Behind a lit window, vases stand on a shelf that should itself go unnoticed. It carries 20 kg and may sag 2 mm.

In mm from the floor and the cabinet's front: the window starts at height 393, and the shelf's top should be level with that. The bay is 624 wide. Four plain 5 mm pins, two in each wall at depths 57.5 and 345.5, have their tops at height 375. They project 8 and have collars 0.8 thick; nothing but the shelf's ends keeps them from sliding out. The back panel is at depth 388.

A post fills the bay's outer front corner back to depth 42, so the way in is only 570 wide. The shelf must go in and out with the body closed and the door off. There are two in each cabinet, 600 a year.

Level with the window's lower edge and resting on the pins, the shelf is 18 thick. Its front edge then hides below the glass. Plywood stays flat, and dark lacquer over filled edges makes it recede behind the vases.

It is 622 long, 1 mm short at each end, so the pins' 0.8 collars have no room to creep out. From depth 46 to 386 it clears the post by 4 and the back by 2.

Such a length does not pass a 570 opening level. Tilted by 28 degrees it takes 622 x cos 28 + 18 x sin 28 = 558, and goes through.

Under 20 kg spread evenly it sags 5 x 200 x 622³ / (384 x 8,000 x 165,240) = 0.5 mm. No holes or notches are needed, so a saw does all the shaping.

CAD program (FreeCAD, mm):

```python
"""Display shelf. x = 0 is the middle of its bay, y the depth from the cabinet's front; z = 0 is its underside, 375 above the floor."""

import FreeCAD as App
import Part
from FreeCAD import Vector

WIDTH = 1900
FRAME_W = 65
T = 19
SIDE_INSET = 3
GAP = 3
BAY = (WIDTH - 2 * FRAME_W - GAP) / 3
SIDE_X = WIDTH / 2 - SIDE_INSET - T        # inner face of a side
OUTER_W = SIDE_X - (BAY + T) / 2           # clear width of an outer bay
SHELF_T, SHELF_Y, SHELF_PLAY = 18, (46, 386), 1

width = OUTER_W

shelf = Part.makeBox(
    width - 2 * SHELF_PLAY,
    SHELF_Y[1] - SHELF_Y[0],
    SHELF_T,
    Vector(-width / 2 + SHELF_PLAY, SHELF_Y[0], 0),
)

result = shelf
Part.show(result)
```
